At the back of a mobile robot two copper bars meet the charging dock. Each needs an insulating base that holds it off the body.
- Bar: 80 × 16 mm, with two M5 screws 56 apart; a thin nut, 8 across flats and 2.5 high, clamps each screw to the bar's back
- Body wall: 3 mm plastic, flat, with 5.5 mm holes 56 apart; the screws run on through it, each to a 10 mm washer and nuts inside
- From the bar's middle, a door begins 54 to one side and the body's corner curve 65 to the other
- 48 V, 9 A; the dock's sprung contact presses on the bar
- Dust and damp cloths; knocks when docking

The base spreads the dock's push over the plastic wall and keeps dirt from bridging bar and body. Acetal insulates, takes up hardly any water and is tough enough for knocks.

I cut it by laser from 6 mm sheet as a plain plate, 100 × 32. That shows 10 mm beyond the bar's ends and 8 along its sides as a surface for leakage to cross, and still stops 4 mm short of the door.

The two holes are 10 mm rather than screw size. The thin nut behind the bar measures just over 9 across its corners and sinks into them, so that the bar lies flat on the base. At 6 mm the plate is deeper than the nut's 2.5, which keeps the nut off the wall. The corners are rounded to 6 mm.

Holes of this size need larger washers inside the wall. A 10 mm washer is no wider than the hole, so the 3 mm plastic under it has no backing and can creep into the hole until the bar sits loose. I therefore ask the designer of the fastening inside the body for large M5 washers, 15 mm across and 1 mm thick, in place of the 10 mm ones. They reach 2.5 mm past the hole all round, on to wall that the base backs, and are no thicker than the usual M5 washer, so they take up no more of the screws' length. The base mustn't be fitted with the 10 mm ones. The model below draws only the base.

The part in build123d (millimetres):

```python
"""Contact block."""

from build123d import *

SIDES = (1, -1)  # toward the two ends of the base
CONTACT_BLOCK = (100, 32, 6)
CONTACT_SCREWS = 56
CONTACT_POCKET = 10


def rounded(width, length, radius, z=0, grow=0, y=0):
    """A level rectangle with round corners, grown all round by grow."""
    with BuildSketch(Plane(origin=(0, y, z))) as outline:
        RectangleRounded(width + 2 * grow, length + 2 * grow, radius + grow)
    return outline.sketch


CONTACT_HOLES = [(s * CONTACT_SCREWS / 2, 0) for s in SIDES]

with BuildPart() as block:
    extrude(rounded(*CONTACT_BLOCK[:2], 6), CONTACT_BLOCK[2])
    with Locations(*CONTACT_HOLES):  # each takes the nut that clamps a screw to its contact
        Hole(CONTACT_POCKET / 2)

result = block.part
```
